Two of these turn the focusing shaft of a telescope, one at each end, so 6,000 a year are needed. The shaft is 3.98 mm across and stands 26 mm out from the floor of a 9.5 mm wide recess in the housing. Its last 9 mm carry a flat, 1.6 mm from the shaft's centre. Beside the shaft the housing bulges to 17 mm from that floor. One turn moves the focus 12.5 mm, and the user must set it to about 0.03 mm with cold fingers. The shaft slips at about 0.15 Nm. The knob must not rub on the housing, and must come off for service.

The rim size follows from the fine setting. At 41 mm across, 0.03 mm of focus is 0.03/12.5 × π × 41 = 0.3 mm of finger movement. The slip torque of 0.15 Nm takes about 7 N at the rim, which is easy by hand.

The knob is turned from 6061 bar and knurled. An 8.5 mm neck, 17 mm long, enters the recess with about 0.5 mm of room all round. With 0.2 mm of end play, the thicker 14 mm hub begins just beyond the housing's bulge. The rim starts 33 mm out, so fingers fit behind it.

The 4 mm bore is 27.5 mm deep, a little more than the shaft needs. An M3 set screw in the hub, 21.5 mm from the inner end, lands near the middle of the shaft's flat. It carries the torque without marking the round part, and the knob comes off with one key. The outer face is dished by 3 mm.

The model, in CadQuery:

```python
"""Focus knob."""

import cadquery as cq

EDGE = 0.5
SHAFT_FLAT = (1.6, 9)
KNOB = ((8.5, 17), (14, 16), (41, 9.5))
KNOB_BORE = 27.5
KNOB_SCREW = 21.5
DISH = (35, 14, 3)

top, (rim, floor, depth) = sum(length for _, length in KNOB), DISH
(stem_d, stem), (neck_d, neck), (grip_d, grip) = KNOB

p = cq.Workplane("XY").circle(stem_d / 2).extrude(stem).edges("<Z").chamfer(EDGE)
p = p.union(
    cq.Workplane("XY", origin=(0, 0, stem))
    .circle(neck_d / 2)
    .extrude(neck)
    .edges("<Z")
    .chamfer(EDGE)
)
p = p.union(
    cq.Workplane("XY", origin=(0, 0, stem + neck))
    .circle(grip_d / 2)
    .extrude(grip)
    .edges("%CIRCLE")
    .chamfer(EDGE)
)

dish = (
    cq.Workplane("XZ")
    .moveTo(0, top)
    .lineTo(0, top - depth)
    .lineTo(floor / 2, top - depth)
    .tangentArcPoint((rim / 2, top), relative=False)
    .close()
    .revolve(360, (0, 0, 0), (0, 1, 0))
)
p = p.cut(dish)

p = p.faces("<Z").workplane(origin=(0, 0, 0)).cskHole(4, 4.8, 90, KNOB_BORE)

grub = (
    cq.Workplane("YZ", origin=(SHAFT_FLAT[0] + 6, 0, KNOB_SCREW))
    .circle(3 / 2)
    .extrude(-6.5)
)
result = p.cut(grub)
```
